Keep drips out of a heater's live pocket, to IP54. The pocket is in an aluminium block whose top face, z = 0, is pulled flat against a wall. Round it runs a groove 2 wide and 1.6 deep; its centre line is a rectangle at x = ±14.85, from y = -55.7 to 40.1, with 4 mm corners. At y = -55.7 the groove meets a mouth 8.5 deep: a round-ended slot, 18 x 5, crossed by a 12 mm wide passage that is open to the front and back. Two silicone-covered 0.75 mm² cores leave through it at (x, z) = (4, -4.35) and (-4, -5.65), and are threaded through before their ends are welded. Nothing may be poured in. The block runs at about 110 °C and could near 190 if the heater is covered; cold starts are at -40. 2,000 a year.

Silicone covers -40 to 190 °C. I mould ring and bung as one piece, so there is no joint where groove meets mouth.

The ring is 1.3 wide and 2.0 high. In a 1.6 groove it is squeezed by 0.4 mm, a fifth, and fills only three quarters of the section, so it has room to swell when hot. Its edges are rounded by 0.5.

The bung is 18.4 x 5 mm and 9.5 high against a mouth of 18 x 5 x 8.5. The wall presses it down by a tenth, and that closes its two 2 mm holes on the cores. Its front and back faces are free across the 12 mm passage, which gives it somewhere to grow.

The mould parts clear of the sealing faces, so flash can't make a leak, and two pins on a slide form the core holes.

CAD program (OpenSCAD, mm):

```openscad
// Gasket. Drawn free: the wall squeezes the ring by a fifth and the bung by a tenth. Both keep room to swell when hot.

$fn = 96;

LENGTH = 150;
ELEMENT_Y = 33;
STONE_L = 30;
STONE_T = 2.4;
STONE_STEP = 32;
ELECTRODE_T = 0.61;
CROSSBAR = 5;
TAB_L = 5;
LEAD_X = 4;
MARGIN = 1.5;
PLAY = 0.2;
FILM = 0.15;
CREEPAGE = 4;
PLATE_T = 3.04;
LIVE_L = STONE_STEP + STONE_L;
STACK_T = STONE_T + 2 * ELECTRODE_T;
SLEEVE_END = LIVE_L / 2 + CREEPAGE;
CROSSBAR_Y = -SLEEVE_END - MARGIN - CROSSBAR / 2;
TAB_END = CROSSBAR_Y - CROSSBAR / 2 - MARGIN - TAB_L;
FRAME_END = TAB_END - CREEPAGE;
STACK_DROP = PLATE_T + FILM + STACK_T / 2;
BLOCK_W = 33.5;
END_WALL = 7;
POCKET_NEAR = FRAME_END - PLAY;
BLOCK_END = LENGTH / 2 - ELEMENT_Y;
GROOVE_DEPTH = 1.6;
GROOVE_INSET = 1.9;
GROOVE_R = 4;
GASKET_W = 1.3;
GASKET_H = 2;
GASKET_R = 0.5;
BUNG_W = 18;
BUNG_T = 5;
BUNG_H = 9.5;
BUNG_GRIP = 0.4;
BUNG_BORE = 2;
BUNG_Y = POCKET_NEAR - END_WALL / 2;
GROOVE_X = BLOCK_W / 2 - GROOVE_INSET;
GROOVE_END = BLOCK_END - GROOVE_INSET;
STRAND_D = 1.1;

LEADS = [for (side = [1, -1])
    [side * LEAD_X, side * (STONE_T - STRAND_D) / 2 - STACK_DROP]];  // x and z of the core holes

// Corners of a rectangle, counterclockwise from the upper right
CORNERS = [[1, 1], [-1, 1], [-1, -1], [1, -1]];

// A band along the middle of the gasket's groove, with its edges rounded by r.
module gasket_band(width, height, r) {
    steps = $fn / 4;
    section_steps = 12;
    middle_y = (GROOVE_END + BUNG_Y) / 2;
    half_y = (GROOVE_END - BUNG_Y) / 2;

    // [distance out from the groove's middle line, z]
    section = [for (q = [0:3], k = [0:section_steps])
        let (a = 90 * (q + k / section_steps))
        [CORNERS[q][0] * (width / 2 - r) + r * cos(a),
         height / 2 + CORNERS[q][1] * (height / 2 - r) + r * sin(a)]];

    // [corner centre x, corner centre y, angle]
    path = [for (q = [0:3], k = [0:steps])
        [CORNERS[q][0] * (GROOVE_X - GROOVE_R),
         middle_y + CORNERS[q][1] * (half_y - GROOVE_R),
         90 * (q + k / steps)]];

    n = len(section);
    m = len(path);
    points = [for (p = path, s = section)
        [p[0] + (GROOVE_R + s[0]) * cos(p[2]),
         p[1] + (GROOVE_R + s[0]) * sin(p[2]),
         s[1]]];
    faces = [for (i = [0:m - 1], j = [0:n - 1])
        let (i2 = (i + 1) % m, j2 = (j + 1) % n)
        each [[i * n + j, i * n + j2, i2 * n + j2],
              [i * n + j, i2 * n + j2, i2 * n + j]]];
    polyhedron(points, faces);
}

module slot(length, width) {
    hull()
        for (side = [1, -1])
            translate([side * (length - width) / 2, 0])
                circle(d = width);
}

difference() {
    union() {
        translate([0, 0, -GROOVE_DEPTH])
            gasket_band(GASKET_W, GASKET_H, GASKET_R);
        translate([0, BUNG_Y, GASKET_H - GROOVE_DEPTH - BUNG_H])
            linear_extrude(BUNG_H)
                slot(BUNG_W + BUNG_GRIP, BUNG_T);
    }
    for (lead = LEADS)
        translate([lead[0], BUNG_Y, lead[1]])
            rotate([90, 0, 0])
                cylinder(d = BUNG_BORE, h = 2 * BUNG_T, center = true);
}
```
